Below a robot's hip, one link joins the leg's turning drive to the thigh's hinge. The datum is the hinge's axis, which runs across the leg.

The drive's output face lies 89 mm above it, with a 24 mm centring spigot and eight M5 threads on a 42 mm circle, the first at 22.5°. Its cable comes down through the middle. The thigh's two plates stand 60 mm apart and swing 105° forward and 30° back on short 20 mm axles pressed into this link. An actuator in the thigh pushes and pulls with 8.2 kN on a 12 mm pin, 32 mm ahead of the axis and 30 mm above it. The actuator's eye is 27 mm wide and lies in the middle, and the pin must not wander. A light cover goes on the front with two M3 screws, 70 mm up and 21 mm to either side. The robot maker needs 200 a year.

The eye has to sit in the middle with support on both sides, so the yoke is a block 56 mm wide, split by a 27.2 mm slot. That leaves two cheeks of 14.4 mm and 2 mm to each thigh plate. The pin presses on the cheeks with 8,200 / (2 × 12 × 14.4) = 24 MPa, and a set screw from the front locks it.

The actuator's lever is 44 mm, so the top joint takes 360 N m. Spread over all eight screws, the worst one carries about 4 kN, or 280 MPa in an M5. Four screws stand between the cheeks and are reached through the slot. The other four would lie inside the cheeks, so each cheek has a window of 34 × 38 mm, whose ceiling is their seat. All heads clamp 11 mm of metal.

The slot and the 24 mm bore also let the cable through. 7075 keeps the leg light. Both pivots are milled and reamed in line through both cheeks.

The part in build123d (millimetres):

```python
"""Hip yoke. All eight screws of the yaw output hold it: four stand between its cheeks, and four go in through their windows."""

import math
from collections import namedtuple
from build123d import *

HIP_YAW_DROP, HIP_PITCH_DROP = 56, 145
END_PLAY = 0.1
LEAD_IN = 0.5
BONDED = 0.025
PITCH = {2: 0.4, 2.5: 0.45, 3: 0.5, 4: 0.7, 5: 0.8, 6: 1, 8: 1.25, 10: 1.5, 12: 1.75}
CLEARANCE = {2: 2.4, 2.5: 2.9, 3: 3.4, 4: 4.5, 5: 5.5, 6: 6.6, 8: 9, 12: 13.5}
HEAD = {2: 3.8, 2.5: 4.5, 3: 5.5, 4: 7, 5: 8.5, 6: 10, 8: 13}  # ISO 4762, grade 12.9; every thread in metal takes threadlocker
X, Y, Z = Vector(1, 0, 0), Vector(0, 1, 0), Vector(0, 0, 1)
ADD = Mode.ADD
CUT = Mode.SUBTRACT
BOTH = (1, -1)


def polar(r, degrees):
    return r * math.cos(math.radians(degrees)), r * math.sin(math.radians(degrees))


def bolt_circle(d, count, start=0):
    return [polar(d / 2, start + 360 * k / count) for k in range(count)]


def outline(corners):
    """A sketch through corners (u, v), or (u, v, radius) where they are rounded."""
    with BuildSketch() as sketch:
        Polygon(*[c[:2] for c in corners], align=None)
        for u, v, radius in (c for c in corners if len(c) > 2):
            fillet(sketch.vertices().sort_by_distance((u, v, 0))[0], radius)
    return sketch.sketch


def lobes(circles):
    """A sketch wrapped anticlockwise round circles (u, v, r); a negative r is a hollow, and 0 a corner."""
    spans = []
    for (u0, v0, r0), (u1, v1, r1) in zip(circles, [*circles[1:], circles[0]]):
        turn = math.atan2(v1 - v0, u1 - u0) - math.acos((r0 - r1) / math.hypot(u1 - u0, v1 - v0))
        out = Vector(math.cos(turn), math.sin(turn))
        spans.append((Vector(u0, v0) + out * r0, Vector(u1, v1) + out * r1))
    with BuildSketch() as sketch:
        with BuildLine():
            for (a, b), (c, _) in zip(spans, [*spans[1:], spans[0]]):
                Line(a, b)
                if (c - b).length > 1e-6:
                    TangentArc(b, c, tangent=b - a)
        make_face()
    return sketch.sketch


def oblong(u0, u1, v0, v1, radius=0):
    rounding = (radius,) if radius else ()
    return outline([(u, v, *rounding) for u, v in ((u0, v0), (u1, v0), (u1, v1), (u0, v1))])


def slab(axis, sketch, start, end, mode=ADD):
    """Extrudes a sketch along an axis. Its (u, v) are (y, z) along X, (x, z) along Y and (x, y) along Z."""
    plane = Plane.YZ.offset(start) if axis == X else Plane.XZ.offset(-start) if axis == Y else Plane.XY.offset(start)
    extrude(plane * sketch, amount=abs(end - start), dir=axis * math.copysign(1, end - start), mode=mode, clean=mode == ADD)


def spot(axis, uv, level):
    u, v = uv
    return Vector(level, u, v) if axis == X else Vector(u, level, v) if axis == Y else Vector(u, v, level)


def posts(axis, places, d, start, end, mode=ADD):
    """Round bosses along an axis."""
    way = axis * math.copysign(1, end - start)
    add([Solid.make_cylinder(d / 2, abs(end - start), Plane(spot(axis, p, start), z_dir=way)) for p in places], mode=mode, clean=mode == ADD)


def holes(axis, places, d, start, end):
    posts(axis, places, d, start, end, CUT)


def tapped(axis, places, m, start, end):
    """Blind threads, with the tap drill three pitches deeper."""
    holes(axis, places, m, start, end)
    holes(axis, places, m - PITCH[m], start, end + math.copysign(3 * PITCH[m], end - start))


def counterbored(axis, places, m, start, seat, end):
    holes(axis, places, HEAD[m] + 1, start, seat)
    holes(axis, places, CLEARANCE[m], start, end)


def lead_ins(axis, places, d, face, way):
    """Chamfers the mouths of bores that go this way into a face."""
    add([Solid.make_cone(d / 2 + LEAD_IN, d / 2 - LEAD_IN, 2 * LEAD_IN, Plane(spot(axis, p, face), z_dir=axis * way)) for p in places], mode=CUT, clean=False)


def seat_through(axis, places, d, half):
    """A bore for a pin, axle or bush, with a lead-in at each end."""
    holes(axis, places, d, -half, half)
    for s in BOTH:
        lead_ins(axis, places, d, s * half, -s)


CENTRE = [(0, 0)]
BEARINGS = {"685": (5, 11, 5), "6801": (12, 21, 5), "6802": (15, 24, 5), "6804": (20, 32, 7), "6004": (20, 42, 12),
            "QJ801": (12, 21, 5), "QJ805": (25, 37, 7), "QJ906": (30, 47, 9)}
CORD = 1.5
CORD_GAP = 1.2
BOARD = 1.6
BRIDGE_PITCH = 8.5
SPIGOT = 2
COVER_HEIGHT = 8
CODE_DISC = 2


class Rotary(namedtuple("Rotary", "name d length pilot plate circle m count out_d out_circle out_m out_count bearing body stator magnets stack cover_m plug_r")):
    """A joint unit along Z, with its output face at z = 0 and its motor below. The reducer has the gear set, bearing and diameter of a CSD-2UH unit;
    its supplier makes case and output flange to these lengths and bolt circles."""
    pin = 1.2
    shaft = property(lambda u: BEARINGS[u.bearing][0])
    seat = property(lambda u: BEARINGS[u.bearing][1] + BONDED)
    stop = property(lambda u: BEARINGS[u.bearing][1] - 4)
    width = property(lambda u: BEARINGS[u.bearing][2])
    tube = property(lambda u: u.shaft - 4)
    nose = property(lambda u: u.shaft + 4)  # spigot that centres the driven link
    hub = property(lambda u: -u.plate - 8)  # back of the output flange
    recess = property(lambda u: u.out_d + 4)
    web = property(lambda u: -u.length + SPIGOT - u.width - 2)  # back of the bearing wall
    coil = property(lambda u: u.web - 1)
    tail = property(lambda u: u.coil - u.stack - 0.5 - CODE_DISC)
    board = property(lambda u: u.tail - 2.4)
    back = property(lambda u: u.board - BOARD)
    rim = property(lambda u: u.back - CORD_GAP - 1.3)  # where cover and housing meet
    top = property(lambda u: u.back - COVER_HEIGHT)
    board_d = property(lambda u: u.stator + 2)
    room = property(lambda u: u.board_d - 2 * CORD)
    cover_circle = property(lambda u: bolt_circle((u.board_d + u.body) / 2, 3, 90))
    mount = property(lambda u: bolt_circle(u.circle, u.count, 180 / u.count))
    output = property(lambda u: bolt_circle(u.out_circle, u.out_count, 180 / u.out_count))
    phases = property(lambda u: [(x, -math.sqrt((u.room / 2 - 3) ** 2 - x * x)) for x in (-BRIDGE_PITCH, 0, BRIDGE_PITCH)])


MEDIUM = Rotary("Medium", 85, 34, 66, 8, 76, 4, 8, 52, 42, 5, 8, "6804", 68, 56, 34, 16, 2.5, 20)


def output_seat(u, axis, at, face, back, grip, screws=None):
    """Centring bore and counterbored circle of a link that an output flange drives."""
    holes(axis, [at], u.nose, face, back)
    counterbored(axis, shifted(screws or u.output, at), u.out_m, back, face + math.copysign(grip, back - face), face)


def shifted(places, by):
    return [(u + by[0], v + by[1]) for u, v in places]


PIN, EYE_WIDTH = {"Thigh": 12, "Elbow": 10}, {"Thigh": 27, "Elbow": 29}
HIP_LEVER = (-32, 30)
YOKE_HALF = 28
AXLE = 20
SLOT_HALF = EYE_WIDTH["Thigh"] / 2 + END_PLAY
YOKE_TOP, YOKE_FRONT, HOOD_SCREWS = HIP_PITCH_DROP - HIP_YAW_DROP, 27, [(21, 70), (-21, 70)]
YOKE_GRIP, YOKE_WINDOW = 11, (17, 40)  # under the screws' heads; half width and sill of the window in each cheek
HIP_LOCK = 21  # x of the set screw on the lever's pin


def yoke_outline():
    return lobes([(0, 0, 24), (YOKE_FRONT, 60, 0), (YOKE_FRONT, YOKE_TOP, 0), (-YOKE_FRONT, YOKE_TOP, 0), (-YOKE_FRONT - 12, 64, -12), (*HIP_LEVER, 13)])


half, sill = YOKE_WINDOW
with BuildPart() as part:
    slab(X, yoke_outline(), -YOKE_HALF, YOKE_HALF)
    tapped(Y, HOOD_SCREWS, 3, -YOKE_FRONT, 7 - YOKE_FRONT)
    slab(Y, oblong(-SLOT_HALF, SLOT_HALF, -50, 66, 8.5), -60, 60, CUT)
    for s in BOTH:
        slab(X, oblong(-half, half, sill, YOKE_TOP - YOKE_GRIP, 4.5), s * YOKE_HALF, s * SLOT_HALF, CUT)
    seat_through(X, CENTRE, AXLE, YOKE_HALF)
    seat_through(X, [HIP_LEVER], PIN["Thigh"], YOKE_HALF)
    holes(Y, [(HIP_LOCK, HIP_LEVER[1])], 4, HIP_LEVER[0], -50)
    output_seat(MEDIUM, Z, (0, 0), YOKE_TOP, 55, YOKE_GRIP, [p for p in MEDIUM.output if abs(p[0]) < SLOT_HALF])
    holes(Z, MEDIUM.output, CLEARANCE[MEDIUM.out_m], YOKE_TOP, YOKE_TOP - YOKE_GRIP)

result = part.part
```
